Two batteries, 16.5 kg each, lie on a tray in a drone's nose. This cross member holds the tray's front end and must not load the thin belly skin.

Datum: centre line on the belly; x across, y up, square to the belly.

- Tray: an upright tab with seven 3.2 mm rivets at y = 30, from x = −135 to 135.
- Supports: the pod's lower edge strips only, with one 3.2 mm rivet through each at x = ±397, about 15 mm behind the member's front face. The strips' upper faces lie at y = 2.
- The upper skins fall in a straight line from y = 265 at the centre to the belly at x = ±419.
- Load: about 500 N downward from the tray at 3 g.
- The batteries are lifted in over the tray from one side.
- 20 a year.

This is a beam 794 mm long between two rivets. Each end carries 250 N. With the load spread over the middle 270 mm, the moment at the centre is about 250 × 0.33 m = 82 N m. A 2 mm web reaching to y = 70 has a section modulus near 1,400 mm³ without its flange, so it sees about 60 MPa there. In the low, tapered ends the web alone would see up to 160 MPa, and the flange helps. 5052-H32 yields at 193 MPa and bends well.

The web keeps its full height to x = ±250. It then tapers to 2.5 mm above the bend at the ends, where the moment vanishes and the skins leave hardly any room.

One flange along the foot, 20 mm wide, stiffens the lower edge. It lies at the level of the strips, so it passes over the belly skin without touching it. At both ends it runs 9 mm past the web, which gives the end rivets metal all round. The blank is laser-cut and bent once. The rivet holes are drilled afterwards in the pod's jig.

CAD program (CadQuery, mm):

```python
"""Nose former."""

import math
import cadquery as cq

corner_station, pod_half_width = 1040, 635
skin_t = 0.5
strip_t = 1.5
frame_t = 2
rivet_hole = 3.3
chine_line = 26
former_station, former_half_width, former_height, former_top = 686, 398, 70, 250
tray_h = 12

strip_depth = skin_t + strip_t

# The flange's rivets follow the front chine, which runs from the nose to the pod's corner.
former_rivet = 805
chine_length = math.hypot(pod_half_width, corner_station)
rivet_x = (former_rivet * pod_half_width - chine_line * corner_station) / chine_length
rivet_station = (former_rivet * corner_station + chine_line * pod_half_width) / chine_length
rivet_z = former_station + frame_t - rivet_station

tray_tab_rivets = [(x, tray_h + 18) for x in range(-135, 136, 45)]


def symmetric(half):
    return [*half, *[(-x, y) for x, y in half[::-1] if x]]


bottom, x = strip_depth + 2 * frame_t, former_half_width
inner, outer = frame_t, 2 * frame_t
diagonal = math.sqrt(0.5)

web = (
    cq.Workplane("XY")
    .polyline(symmetric([(former_top, former_height), (x, bottom + 2.5), (x, bottom)]))
    .close()
    .extrude(frame_t)
)

# The bend's section, about a centre at (bottom, -frame_t)
bend = (
    cq.Workplane("YZ")
    .moveTo(bottom, frame_t)
    .threePointArc(
        (bottom - outer * diagonal, -frame_t + outer * diagonal),
        (bottom - outer, -frame_t),
    )
    .lineTo(bottom - inner, -frame_t)
    .threePointArc(
        (bottom - inner * diagonal, -frame_t + inner * diagonal),
        (bottom, 0),
    )
    .close()
    .extrude(x, both=True)
)

flange = (
    cq.Workplane("XZ", origin=(0, strip_depth + frame_t, 0))
    .polyline(symmetric([(x, -frame_t), (x + 9, -frame_t - 7), (x + 9, -frame_t - 20)]))
    .close()
    .extrude(frame_t)
)

tray_holes = (
    cq.Workplane("XY", origin=(0, 0, -0.5))
    .pushPoints(tray_tab_rivets)
    .circle(rivet_hole / 2)
    .extrude(frame_t + 1)
)

flange_holes = (
    cq.Workplane("XZ", origin=(0, strip_depth + frame_t + 0.5, 0))
    .pushPoints([(rivet_x, rivet_z), (-rivet_x, rivet_z)])
    .circle(rivet_hole / 2)
    .extrude(frame_t + 1)
)

result = web.union(bend).union(flange).cut(tray_holes).cut(flange_holes)
```
